- A tablet press draws its lower punches down so that the dies fill. This part pulls any punch that doesn't follow the cam below it.
- Datum: turret axis and cam plate top; angles run with the turret, at up to 110 rpm.
- Punch axes: radius 185. Heads: hardened steel, 31.6 mm across. From 6.5 mm above their ends they narrow upward in a cone, at 30° to the horizontal.
- The cam under the heads falls from 46.4 to 24.4 between 230° and 266°, as a harmonic curve. Its outer wall is at radius 202.5.
- A sheet deck at 54 to 56 has a round opening of radius 235. The turret's underside is at 71.
- The punches already hang in place when this part is fitted, from outside. The deck comes later.
- Allow 50 N a punch. Oil and some powder are present.
- Yearly need: 40.

Only the cone on top of each head can be pulled, and the part has to arrive from outside. That leads to an upright wall with a lip that points inward.

The wall runs from radius 203 to 221 and from 228° to 271°. Its lip reaches in to radius 198, so it covers 2.8 mm of the head's rim, while the wall stays 2.2 mm clear. The lip's underside slopes at 30° to lie along the cone, and it is 6 mm thick at the edge.

The lip follows the cam's curve 5° late and with 0.8 mm of play. Without the delay, the leading side of a head would meet the falling lip before its middle had come down.

CuSn12 wears in place of the punch heads. The blank is milled from a block, and the lip shaped on five axes. Two M8 threads in the foot, in the middle of the 18 mm wall, take screws from below.

The model, in CadQuery:

```python
"""Fill cam lip. Reaches over the lower punches' heads and draws them down."""

from math import cos, pi, radians, sin, tan
import cadquery as cq


def polar(r, angle, about=(0, 0)):
    return about[0] + r * cos(radians(angle)), about[1] + r * sin(radians(angle))


TABLE_Z = 1190
PITCH_R = 185
TURRET_R = 225
PUNCH_L = 133.6
PUNCH_HEAD_D = 31.6
HEAD_RIM = 6.5
HEAD_ANGLE = 30
OVERFILL = 22
CAM_Z = 1010
TRACK_R = (168, 202.5)
LIP_R = 13
FILL_LIP_R = (PITCH_R + LIP_R, TURRET_R - 4)
TRACK_H = TABLE_Z - OVERFILL - PUNCH_L - CAM_Z
EJECT_RAMP = (140, 190)
FILL_RAMP = (230, 266)
FILL_LIP = (228, 271)
LIP_WALL_R, LIP_PLAY = TRACK_R[1] + 0.5, 0.8
LIP_SCREWS = [polar(212, a) for a in (236, 264)]
PITCH = {3: 0.5, 4: 0.7, 5: 0.8, 6: 1, 8: 1.25, 10: 1.5, 12: 1.75, 16: 2, 20: 2.5, 30: 3.5}
CORE = {3: 2.5, 4: 3.3, 5: 4.2, 6: 5, 8: 6.8, 10: 8.5, 12: 10.2, 16: 14, 20: 17.5, 30: 26.5}


def tapped(body, d, depth, at):
    """Blind threads up from z = 0, with the core hole two pitches deeper."""
    thread = cq.Workplane("XY").pushPoints(at).circle(d / 2).extrude(depth)
    core = cq.Workplane("XY").pushPoints(at).circle(CORE[d] / 2).extrude(depth + 2 * PITCH[d])
    return body.cut(thread).cut(core)


def ring(inside, outside, start, end, span=(0, 360)):
    return (
        cq.Workplane("XZ")
        .polyline([(inside / 2, start), (outside / 2, start), (outside / 2, end), (inside / 2, end)])
        .close()
        .revolve(span[1] - span[0], (0, 0, 0), (0, 1, 0))
        .rotate((0, 0, 0), (0, 0, 1), span[0])
    )


def cam_sweep(section, height, span):
    """Carries a (radius, z) section round the turret axis, raised by height(angle)."""
    count = round((span[1] - span[0]) / 2)
    angles = [span[0] + (span[1] - span[0]) * k / count for k in range(count + 1)]
    wires = [
        cq.Wire.makePolygon([cq.Vector(*polar(r, a), z + height(a)) for r, z in section], close=True)
        for a in angles
    ]
    return cq.Workplane(obj=cq.Solid.makeLoft(wires))


def ramp(angle, span):
    """A harmonic rise from 0 to 1 over a span of turret angles."""
    return (1 - cos(pi * min(max((angle - span[0]) / (span[1] - span[0]), 0), 1))) / 2


def track_height(angle):
    """The fixed lower track over the cam plate."""
    return TRACK_H + OVERFILL * (ramp(angle, EJECT_RAMP) - ramp(angle, FILL_RAMP))


def under_head(r):
    """From a lower punch's end up to the cone on top of its head, at radius r from the punch's axis."""
    return HEAD_RIM + (PUNCH_HEAD_D / 2 - r) * tan(radians(HEAD_ANGLE))


def fill_lip_height(angle):
    return track_height(angle - 5) + under_head(LIP_R) + LIP_PLAY


def fill_lip_blank():
    edge, back = FILL_LIP_R
    above = cam_sweep(
        [(edge - 2, 6), (TURRET_R, 6), (TURRET_R, 50), (edge - 2, 50)],
        fill_lip_height,
        (FILL_LIP[0] - 2, FILL_LIP[1] + 2),
    )
    return ring(2 * edge, 2 * back, 0, 70, span=FILL_LIP).cut(above)


def head_way(height, span):
    """The room for the lower punches' heads under a lip."""
    edge, slope = FILL_LIP_R[0], tan(radians(HEAD_ANGLE))
    return cam_sweep(
        [(edge - 2, -70), (LIP_WALL_R, -70), (LIP_WALL_R, (edge - LIP_WALL_R) * slope), (edge - 2, 2 * slope)],
        height,
        (span[0] - 2, span[1] + 2),
    )


lip = fill_lip_blank().cut(head_way(fill_lip_height, FILL_LIP))
lip = tapped(lip, 8, 14, LIP_SCREWS)

result = lip
```
